One end of a waist belt carries a loose buckle, and this piece ties the two together. The belt carries a 250 g controller and is drawn tight by hand; allow 50 N.

The buckle is a flat frame, 4 mm thick. Its near bar is 5.5 mm wide, and the window beside it is 53 mm long and 8 mm wide. The belt's strap, 1.5 mm thick, passes through the same window and round the far bar, so leave it room to slide.

Datum is the edge of the near bar at the window. The belt's outer face lies 1.9 mm behind the back of the bar. The belt panel is 100 mm high, and runs from 24 mm past the datum back along the waist, so there is plenty to sew on. The buckle must be free to tilt while the strap is threaded. 30,000 a year.

A bar that has to tilt wants a soft hinge, so the tab is a loop of webbing, 50 mm wide and 1.5 mm thick. It fills the 53 mm window with 1.5 mm free at each end, which keeps the buckle square to the pull.

It is cut to length, about 77 mm, and needs no other shaping. It lies along the belt, passes under the bar, turns up through the window and comes back over itself. Both layers run 36 mm back from the turn, which leaves room for a seam through tab and belt behind the buckle. The upper layer runs level over the bar, 0.4 mm clear of its front, and bends down at the bar's edge away from the window. One straight slope from the turn to the end would cut about 0.35 mm into the bar at that edge.

The turn takes only about 2 mm of the 8 mm window, so the strap slides freely in the rest.

At 50 N the webbing carries 50 / (50 x 1.5) = 0.7 MPa even if one layer takes it all. The seam is what matters, and it can run the full 50 mm width.

The part in FreeCAD (millimetres):

```python
"""Buckle tab. X runs along the belt toward the buckle, -Y away from the wearer, Z up from the belt's lower edge.
The brief's datum, the near bar's edge at the window, is at X = 68; the belt's outer face is at Y = -1.5."""

import math
import FreeCAD as App
import Part
from FreeCAD import Vector

THIN_T = 1.5
BELT_H = 100
BELT_T = 3
WEBBING_W = 50
BUCKLE_X = 72
BUCKLE = (19, 64, 4)
BUCKLE_BAR = 5.5
LAP = (BELT_T + THIN_T) / 2  # from the belt's middle to that of webbing on it
WEBBING_Z = ((BELT_H - WEBBING_W) / 2, (BELT_H + WEBBING_W) / 2)


def left(direction):
    """Square to a direction in XY, on its left."""
    return Vector(-direction.y, direction.x, 0)


def cloth(plan, t, low, high):
    """A band that stands on its edge; plan: (x, y, radius) along its middle surface, which folds at the points with a radius."""
    rows = [(Vector(x, y, low), radius) for x, y, radius in plan]
    edges, first, last = [], None, None
    # out along one face of the cloth, and back along the other
    for path in (rows, rows[::-1]):
        start = path[0][0] + left((path[1][0] - path[0][0]).normalize()) * (t / 2)
        if last is None:
            first = start
        else:
            edges.append(Part.LineSegment(last, start).toShape())
        last = start
        for (before, _), (p, radius), (after, _) in zip(path, path[1:], path[2:]):
            back, on = (before - p).normalize(), (after - p).normalize()
            half = (math.pi - back.getAngle(on)) / 2
            reach = radius * math.tan(half)
            sag = radius / math.cos(half) - radius
            a = p + back * reach - left(back) * (t / 2)
            m = p + (back + on).normalize() * sag + left((on - back).normalize()) * (t / 2)
            b = p + on * reach + left(on) * (t / 2)
            edges.append(Part.LineSegment(last, a).toShape())
            edges.append(Part.Arc(a, m, b).toShape())
            last = b
        end = path[-1][0] + left((path[-1][0] - path[-2][0]).normalize()) * (t / 2)
        edges.append(Part.LineSegment(last, end).toShape())
        last = end
    edges.append(Part.LineSegment(last, first).toShape())
    return Part.Face(Part.Wire(edges)).extrude(Vector(0, 0, high - low))


def round_the_bar(toward):
    """Webbing that comes along the belt, turns round a bar of the buckle and lies back on itself."""
    x, r = BUCKLE_X + toward * (BUCKLE[0] / 2 - BUCKLE_BAR - 1.2), 1.5 * THIN_T
    return [(x, -LAP, r), (x, -LAP - 2 * r - THIN_T - 0.3, r), (x + toward * 36, -LAP - THIN_T, 0)]


def buckle_tab_rows():
    """The upper layer runs level over the near bar, and bends down at its edge away from the window."""
    *turn, end = round_the_bar(-1)
    _, level, r = turn[-1]
    return [(end[0], -LAP, 0), *turn, (BUCKLE_X - BUCKLE[0] / 2, level, r), end]


def make_buckle_tab():
    return cloth(buckle_tab_rows(), THIN_T, *WEBBING_Z)


result = make_buckle_tab()
Part.show(result)
```
